An electric oil lubricator, about 4.3 kg when full, has to hang above the deck of a moving robot carriage that stops at up to 28 m/s² if it runs into its buffers. Taking the deck's top and the lubricator's upright mounting face as datum, that face is 112 mm wide with two M6 threads 88 mm apart and 176 mm up, the unit's axis is 99.5 mm in front of it, its tank starts 35 mm in front, and the deck has two M6 threads, also 88 mm apart, 21.5 mm behind. It works in grinding dust, and 60 are needed a year.

The weight, 42 N at 99.5 mm, bends the stand with 4.2 N m. A plain upright of 3 mm sheet, 112 mm wide, would carry that at 25 MPa, but it would lean by more than 1 mm. So both sides are folded forward into a channel. A buffer stop pushes with 4.3 × 28 = 120 N across the channel's width, its stiff direction. But it pushes 99.5 mm in front, so it also twists the upright with 12 N m, and an open channel is soft in twist. The weakest place is the plain strip under the sides, 112 × 3 mm: it bears 3 × 12,000 / (112 × 3²) = 36 MPa of shear, and DC01 yields in shear at about 80 MPa, so it holds.

The channel is 130 mm wide outside and 124 mm inside, so the 112 mm mounting face fits between its sides. They reach 27.5 mm forward and stay about 8 mm clear of the tank.

The foot is folded the other way, to the rear, where its two screws can be reached with the tank in place. The sides begin 10 mm above the deck, so their bends don't run into the foot's bend.

Laser-cut DC01 with three folds needs no welding. Powder coating keeps rust off.

The part in build123d (millimetres):

```python
"""Lubricator stand.

z = 0 is the deck's top. x = 0 is the middle of the upright's sheet, 1.5 mm behind the lubricator's mounting face.
The stand's front looks to -x; RIGHT and REAR are the track's directions, not the stand's.
"""

from build123d import *

UP = (0, 0, 1)
RIGHT = (1, 0, 0)
REAR = (0, 1, 0)
SIDES = (-1, 1)
CLEAR = {4: 4.5, 5: 5.5, 6: 6.6, 8: 9, 10: 11, 12: 13.5, 16: 17.5}
GRIND_STOCK, CARRIAGE_STOCK = 0.5, 2  # ground off the seat bars; milled off the carriage's sides once they are welded and stress-relieved
BEAM_H = 140
BED_Z = 24
BEAM_TOP = BED_Z + BEAM_H
SEAT_BAR = 16
GROUT_T = 4.5
SEAT_T = SEAT_BAR - GRIND_STOCK
SEAT_Z = BEAM_TOP + GROUT_T
RAIL_Z = SEAT_Z + SEAT_T
BLOCK_H = 60
BLOCK_TOP = RAIL_Z + BLOCK_H
CARRIER_SEAT = 6
CARRIER_Z = BLOCK_TOP - CARRIER_SEAT
STRIKER_H = 35
WALL_H = 265
WALL_Z = CARRIER_Z - STRIKER_H
DECK_T = 30
DECK_Z = WALL_Z + WALL_H - CARRIAGE_STOCK
DECK_TOP = DECK_Z + DECK_T
BRACKET_T = 3
BRACKET_R = 3
PUMP_Z = 660
STAND_W = 130
STAND_H = 186
STAND_SIDE = 29
STAND_FOOT = 32
STAND_FOOT_W = 112
STAND_RELIEF = 10
STAND_SCREWS, PUMP_SCREWS = [(20, s * 44) for s in SIDES], [(s * 44, 12) for s in SIDES]  # (x, y) in the stand's foot, and (y, z) with z counted from PUMP_Z, the top of the lubricator's lid


def level(points, z):
    return [(x, y, z) for x, y in points]


def facing(way, points):
    """A place at each point, with its z axis along way: out of the face that a hole enters or a head bears on."""
    return [Plane(point, x_dir=REAR if way[1] == 0 else RIGHT, z_dir=way).location for point in points]


def folded(line, thickness, radius):
    """The section of a folded sheet about its middle line."""
    with BuildSketch() as section:
        with BuildLine():
            FilletPolyline(*line, radius=radius + thickness / 2)
        trace(line_width=thickness)
    return section.sketch.clean()


STAND_SIDE_LINE = [(x, s * (STAND_W - BRACKET_T) / 2) for x, s in ((-STAND_SIDE, -1), (0, -1), (0, 1), (-STAND_SIDE, 1))]
STAND_FOOT_LINE = [(0, STAND_H), (0, BRACKET_T / 2), (STAND_FOOT, BRACKET_T / 2)]
STAND_HOLES = [(0, y, PUMP_Z - DECK_TOP + z) for y, z in PUMP_SCREWS]

with BuildPart() as stand:
    extrude(Pos(Z=STAND_RELIEF) * folded(STAND_SIDE_LINE, BRACKET_T, BRACKET_R), amount=STAND_H - STAND_RELIEF, dir=UP)
    extrude(Plane.XZ * folded(STAND_FOOT_LINE, BRACKET_T, BRACKET_R), amount=STAND_FOOT_W / 2, both=True)
    with Locations(*facing(UP, level(STAND_SCREWS, 0)), *facing(RIGHT, STAND_HOLES)):
        Hole(CLEAR[6] / 2)

result = stand.part
```
